Our quadcopter's propeller nuts need a bright, metal-looking nose cap. It is the first thing a customer sees, and the owner removes it by hand to change a propeller.

Take the hub's top face as zero. The hub is 16.3 mm across. On it stands a hollow spigot, 12.6 mm outside and 3 mm high. Inside are a washer and an M2 lock nut up to 2.5 mm, and on the nut lies a silicone washer, 5 mm wide and 1.5 mm thick, to be squeezed to 1.2 mm. The shaft's M2 x 0.4 thread ends at 8.5 mm.

It spins at up to 5,450 rpm, clockwise on two rotors and anticlockwise on the other two. One cap must serve both and not unscrew. It should run without wobble and weigh little. Four per aircraft, 120,000 a year.

ABS takes chrome plating well and is light, so the cap is injection moulded and then plated outside.

The outline is a bullet, 15.6 mm across at the rim, just inside the hub's edge, and 17 mm high. Everything is round about the axis, for balance. A 12.8 mm bore slips over the spigot with 0.1 mm all round and keeps the cap central; a small lead-in helps it on.

In the middle hangs a 4 mm boss that ends at 3.7 mm. When the rim meets the hub, the boss has squeezed the silicone washer from 1.5 to 1.2 mm. That matters because a right-hand thread tends to loosen on one of the two directions: the washer's friction holds both.

The boss is tapped M2 for 5.6 mm, of which the shaft fills 4.8 mm. Round the boss the cap is hollow, which saves weight and avoids a thick core that would sink and show under the chrome.

The model, in build123d:

```python
"""Spinner."""

import functools
import math
from build123d import *

DRAFT = 1.5
PILOT_D = 1.6
THREAD_D = 2
SPIGOT_D = 12.6
SPIGOT_H = 3
WASHER_T = 0.3
NUT_H = 2.2
DAMPER_SQUEEZED = 1.2
SPINNER = [(7.8, 0), (7.5, 4.5), (6.3, 9.5), (4.3, 14), (2.4, 16.4), (0, 17)]
SPINNER_BOSS_D, SPINNER_BOSS_Z, SPINNER_THREAD_L = 4, WASHER_T + NUT_H + DAMPER_SQUEEZED, 5.6  # screwed on against a silicone washer, which locks it
ON_Z = (Align.CENTER, Align.CENTER, Align.MIN)


def lean(height, angle=DRAFT):
    return abs(height) * math.tan(math.radians(angle))


def post(d, z0, z1, draft=0.5):
    """A round boss or core pin, d across at z0, that narrows toward z1."""
    with BuildPart(Plane.XY.offset(min(z0, z1))) as part:
        radii = (d / 2, d / 2 - lean(z1 - z0, draft))[::1 if z1 > z0 else -1]
        if draft:
            Cone(*radii, abs(z1 - z0), align=ON_Z)
        else:
            Cylinder(d / 2, abs(z1 - z0), align=ON_Z)
    return part.part


def pin(d, z0, z1):
    return post(d, z0, z1, 0)


def spinner_outline():
    with BuildPart() as bullet:
        with BuildSketch(Plane.XZ):
            with BuildLine():
                Spline(*SPINNER, tangents=((-0.03, 1), (-1, 0)))
                Polyline(SPINNER[-1], (0, 0), SPINNER[0])
            make_face()
        revolve(axis=Axis.Z)
    return bullet.part


@functools.cache
def make_spinner():
    bore, boss, roof = SPIGOT_D / 2 + 0.1, SPINNER_BOSS_D / 2, SPINNER[-1][1] - 4
    with BuildPart() as spinner:
        add(spinner_outline())
        with BuildSketch(Plane.XZ):
            with BuildLine():
                ThreePointArc((boss + 1.1, roof), (4.8, 9.2), (bore - 0.1, SPIGOT_H + 0.5))
                Polyline((bore - 0.1, SPIGOT_H + 0.5), (bore, SPIGOT_H), (bore, 0.3), (bore + 0.3, 0), (0, 0), (0, SPINNER_BOSS_Z),
                         (boss, SPINNER_BOSS_Z), (boss + 0.1, roof), (boss + 1.1, roof))
            make_face()
        revolve(axis=Axis.Z, mode=Mode.SUBTRACT)
        add(post(PILOT_D, SPINNER_BOSS_Z + SPINNER_THREAD_L, roof + 2), mode=Mode.SUBTRACT)
        add(pin(THREAD_D, SPINNER_BOSS_Z, SPINNER_BOSS_Z + SPINNER_THREAD_L), mode=Mode.SUBTRACT)
    return spinner.part


result = make_spinner()
```
